Tray for a quadrotor's flight computer and its two cameras, five a year. Heights are from the ground that the craft stands on; x and y are from the craft's centre, y forward, in mm.

The computer is 58 × 40, centred on y 14, underside at z 21, with 2.2 mm thread-forming screws at x ±26, y −3 and 31. It holds the inertial unit and gives off 6 W. Four ball dampers carry the tray at (±33, 44) and (±17, −23); each ball rests on it at z 17, with a neck 5 across and 3 long passing through to a flange 7.5 across, from which the tray hangs.

Both cameras are 8.5 square and 4 deep, with a lens 6.5 across and 4.5 long. The shoulder behind the front lens is at (0, 50, 20.5), looking ahead. The other is at (15, 47.5, 18.5), looking 45° down. Their flat leads run back to the board.

Stay above z 10, below z 32 and within x ±40.

Camera angles matter most here, so both cameras and the computer share one rigid piece. I print it in ABS on its tray, in 0.1 mm layers, because the sloping camera seat would be coarse in thick ones.

The tray is 64 × 46 mm with a 2 mm floor and a 4 mm rim. Ears 3 mm thick reach out to the dampers, to suit their necks. Bosses lift the board 5 mm off the floor, and four slots of 8 × 32 mm let air reach it from below.

At the front stands a nose 51 mm wide. Each camera sits in a square pocket with 0.15 mm of play a side, open to the rear for its lead, and its shoulder stops against the wall ahead of it. Glue holds it there. The play would let it roll by 2° about its lens, so press it flat against one side of the pocket until the glue sets. A collar round the front lens ends 0.5 mm short of its face and guards it from the side. Where the nose holds no camera, two cells are hollowed out to save mass.

CAD program (CadQuery, mm):

```python
"""Computer holder. Tray for the computer, with an ear under each damper and a nose that seats both cameras."""

import math
import cadquery as cq

PILOT_D = 1.7
WALL = 1.8
BOSS_D = 5.5
DAMPERS = [(-33, 44), (33, 44), (17, -23), (-17, -23)]
DAMPER_D = 10
DAMPER_NECK = 5
DAMPER_GRIP = 3
HOLDER_BOTTOM, HOLDER_T, HOLDER_RIM = 14, 2, 4
HOLDER_TOP = HOLDER_BOTTOM + HOLDER_T
VENTS, VENT_PITCH, VENT = 4, 11, (32, 8)       # air reaches the board from below
COMPUTER_W = 58
COMPUTER_L = 40
COMPUTER_Y = 14
COMPUTER_Z = 21
COMPUTER_HOLES = [(x, y) for x in (-26, 26) for y in (-17, 17)]
NOSE_W, NOSE_REAR, NOSE_FRONT, NOSE_TOP = 51, 42, 52, 27
NOSE_HOLLOW_X, NOSE_HOLLOW_W = -16, 7          # two cells where the nose holds no camera
NOSE_SILL = (18, 2.4, 1.5)                     # rib under the front lens
CAMERA_W = 8.5
LENS_D = 6.5
LENS_H = 4.5
CAMERA_PLAY = 0.15
FRONT_CAMERA = cq.Plane(origin=(0, 50, 20.5), xDir=(1, 0, 0), normal=(0, 1, 0))
DOWN_CAMERA = cq.Plane(origin=(15, 47.5, 18.5), xDir=(1, 0, 0), normal=(0, 1, -1))   # looks 45 degrees down
UP = (True, True, False)


def level(z, y=0):
    return cq.Workplane("XY", origin=(0, y, z))


def shifted(points, dy):
    return [(x, y + dy) for x, y in points]


def bars(lines, width, height):
    """Bars with round ends, each between two points; they make the ears."""
    lattice = level(HOLDER_BOTTOM)
    for (ax, ay), (bx, by) in lines:
        length = math.hypot(bx - ax, by - ay)
        angle = math.degrees(math.atan2(by - ay, bx - ax))
        bar = (
            level(HOLDER_BOTTOM)
            .center((ax + bx) / 2, (ay + by) / 2)
            .slot2D(length + width, width, angle)
            .extrude(height)
        )
        lattice = lattice.add(bar)
    return lattice.combine()


tray = (COMPUTER_W + 6, COMPUTER_L + 6)
bosses = shifted(COMPUTER_HOLES, COMPUTER_Y)
pocket = CAMERA_W + 2 * CAMERA_PLAY

holder = level(HOLDER_BOTTOM, COMPUTER_Y).box(*tray, HOLDER_RIM, centered=UP).edges("|Z").fillet(4)
holder = holder.cut(
    level(HOLDER_TOP, COMPUTER_Y)
    .box(tray[0] - 2 * WALL, tray[1] - 2 * WALL, HOLDER_RIM, centered=UP)
    .edges("|Z")
    .fillet(4 - WALL)
)
holder = holder.cut(
    level(HOLDER_TOP, COMPUTER_Y).box(NOSE_W - 8, tray[1], HOLDER_RIM, centered=(True, False, False))  # open to the cameras
)
ears = [((x, y), (x * 0.7, COMPUTER_Y + math.copysign(COMPUTER_L / 2 - 4, y))) for x, y in DAMPERS]
holder = holder.union(bars(ears, DAMPER_D + 2, DAMPER_GRIP))
holder = holder.cut(
    level(HOLDER_BOTTOM, COMPUTER_Y).rarray(VENT_PITCH, 1, VENTS, 1).slot2D(*VENT, 90).extrude(DAMPER_GRIP)
)
holder = holder.union(level(HOLDER_TOP).pushPoints(bosses).circle(BOSS_D / 2).extrude(COMPUTER_Z - HOLDER_TOP))
holder = holder.cut(level(HOLDER_BOTTOM).pushPoints(bosses).circle(PILOT_D / 2).extrude(COMPUTER_Z - HOLDER_BOTTOM))
holder = holder.cut(level(HOLDER_BOTTOM).pushPoints(DAMPERS).circle(DAMPER_NECK / 2).extrude(DAMPER_GRIP))

# Nose
nose = (
    cq.Workplane("YZ", origin=(-NOSE_W / 2, 0, 0))
    .polyline([
        (COMPUTER_Y + COMPUTER_L / 2 + 2, HOLDER_BOTTOM), (NOSE_FRONT, HOLDER_BOTTOM), (NOSE_FRONT, NOSE_TOP), (NOSE_REAR, NOSE_TOP),
        (NOSE_REAR, HOLDER_TOP), (COMPUTER_Y + COMPUTER_L / 2 + 2, HOLDER_TOP),
    ])
    .close()
    .extrude(NOSE_W)
    .edges("|X and >Y")
    .chamfer(1.5)
)
holder = holder.union(nose)
holder = holder.cut(
    cq.Workplane("XY", origin=(NOSE_HOLLOW_X, NOSE_REAR, HOLDER_TOP))
    .rarray(NOSE_HOLLOW_W + WALL, 1, 2, 1)
    .rect(NOSE_HOLLOW_W, 2 * (NOSE_FRONT - NOSE_REAR - WALL))
    .extrude(NOSE_TOP - HOLDER_TOP - WALL)
)
holder = holder.union(
    level(HOLDER_BOTTOM + NOSE_SILL[1] / 2, NOSE_FRONT)
    .box(NOSE_SILL[0], 2 * NOSE_SILL[2], NOSE_SILL[1])
    .edges("|Y")
    .fillet(0.6)
)
holder = holder.union(cq.Workplane(FRONT_CAMERA).circle(LENS_D / 2 + 2.5).extrude(LENS_H - 0.5))
for camera in (FRONT_CAMERA, DOWN_CAMERA):
    holder = holder.cut(cq.Workplane(camera).rect(pocket, pocket).extrude(-12))
    holder = holder.cut(cq.Workplane(camera).circle(LENS_D / 2 + CAMERA_PLAY).extrude(12))

result = holder
```
